In a hand-operated vacuum valve, this part links a turning stem to a poppet that must lift without turning, because a thin bellows is welded to it. Heights are from the poppet's back face.

- Poppet: M8 stud, 12 mm long, thread-locked up to a quarter turn short of home.
- Stem: one piece, 17-4PH. Head Ø9.5 × 3 mm, underside at 20.4 mm when pushing; neck Ø5.5 × 4.5 mm; Ø11 thread above.
- Brass sleeve: hexagonal bore, 13.1 mm across flats. Shut, the hexagon starts at 17.1 mm. Open, the part stops on the sleeve's floor at 27.1 mm, round a Ø11 hole.
- Misuse: 4 N·m / 1.29 mm = 3.1 kN, pushing or pulling against the stop; head drag about 1 N·m.
- Hanging poppet: about 60 N.
- 10,000 cycles of five turns, −30 to 150 °C, in room air; grease allowed.
- 3,000 a year.

The poppet may not turn, so the part needs a shape that slides in the hexagonal sleeve. Stock 13 mm hexagon bar gives that with 0.1 mm play and no milled flats. I choose phosphor bronze to run greased against the steel head.

At 27.1 mm long, it meets the open stop and still has 10 mm in the hexagon when shut. Chamfered corners help it enter.

The one-piece stem has to hook in sideways, so a T-slot opens to one side. It is 10 mm wide with a 6 mm throat, which lets the head float instead of pushing the slider sideways. Its 3.2 mm height leaves 0.2 mm end play.

The lips are 3.5 mm thick. At the open stop the head bears on about 27 mm² of them: 3.1 kN / 27 = 115 MPa. The sleeve's floor pushes back further out, so the lips and the 1.5 mm wall round the slot also bend. Wear and strength both need a test.

The M8 thread is 14 mm deep for the 12 mm stud. The drill point stops 2.9 mm below the slot.

The model, in OpenSCAD:

```openscad
// Slider.

$fn = 96;

BEVEL = 1;
SEAT_Z = 38;
FLANGE_Z = 75;
FLANGE_T = 5;
PLATE_T = 5;
BONNET_T = 10;
PLATE_Z = FLANGE_Z + FLANGE_T;
BONNET_Z = PLATE_Z + PLATE_T;
STROKE = 15;
LIFT = 3;
POPPET_Z = SEAT_Z + LIFT;
POPPET_T = 4.5;
STUD_D = 8;
STUD_PITCH = 1.25;
LIP_T = 0.4;  // weld lips, and the groove behind each
RELIEF = 1;
LIP = LIP_T + RELIEF;
POPPET_BACK = POPPET_T + LIP;
BELLOWS_Z = POPPET_Z + POPPET_BACK;
NUT_PROUD = 3;
NUT_L = 12;
NUT_Z = BONNET_Z + BONNET_T + NUT_PROUD - NUT_L;  // floor of the sleeve: the open stop
SLIDER_AF = 13;  // hexagon bar
SLIDER_END_D = 12.8;
SLIDER_L = NUT_Z - (STROKE - LIFT) - BELLOWS_Z;
TAPPED = 14;
TAP_DRILLED = 17.5;
DRILL_POINT = 140;
SLOT_W = 10;
THROAT_W = 6;
HOOK_T = 3.5;
END_PLAY = 0.2;
HEAD_T = 3;
SLOT_H = HEAD_T + END_PLAY;

eps = 0.01;

// A cylinder on the axis, between two heights, with both ends chamfered.
module chamfered_disc(d, z0, z1, c) {
    rotate_extrude()
        polygon([
            [0, z0], [d / 2 - c, z0], [d / 2, z0 + c],
            [d / 2, z1 - c], [d / 2 - c, z1], [0, z1]
        ]);
}

// A blind hole on the axis, with the drill's point.
module drilled(d, mouth, apex) {
    cone = d / 2 / tan(DRILL_POINT / 2) * (mouth > apex ? 1 : -1);
    rotate_extrude()
        polygon([[0, apex], [d / 2, apex + cone], [d / 2, mouth], [0, mouth]]);
}

// A round-ended slot from the axis out through the +x side.
module slot(width, height) {
    linear_extrude(height)
        hull()
            for (x = [0, SLIDER_AF])
                translate([x, 0]) circle(d = width);
}

module slider() {
    difference() {
        intersection() {
            chamfered_disc(SLIDER_END_D + 4 * BEVEL, 0, SLIDER_L, 2 * BEVEL);
            translate([0, 0, -eps])
                cylinder(r = SLIDER_AF / 2 / cos(30), h = SLIDER_L + 2 * eps, $fn = 6);
        }
        drilled(STUD_D - STUD_PITCH, -eps, TAP_DRILLED);
        translate([0, 0, -eps])
            cylinder(d = STUD_D, h = TAPPED + eps);
        // T-slot, open to the side that the sleeve shuts
        translate([0, 0, SLIDER_L - HOOK_T - SLOT_H]) {
            slot(SLOT_W, SLOT_H);
            slot(THROAT_W, SLOT_H + HOOK_T + eps);
        }
    }
}

slider();
```
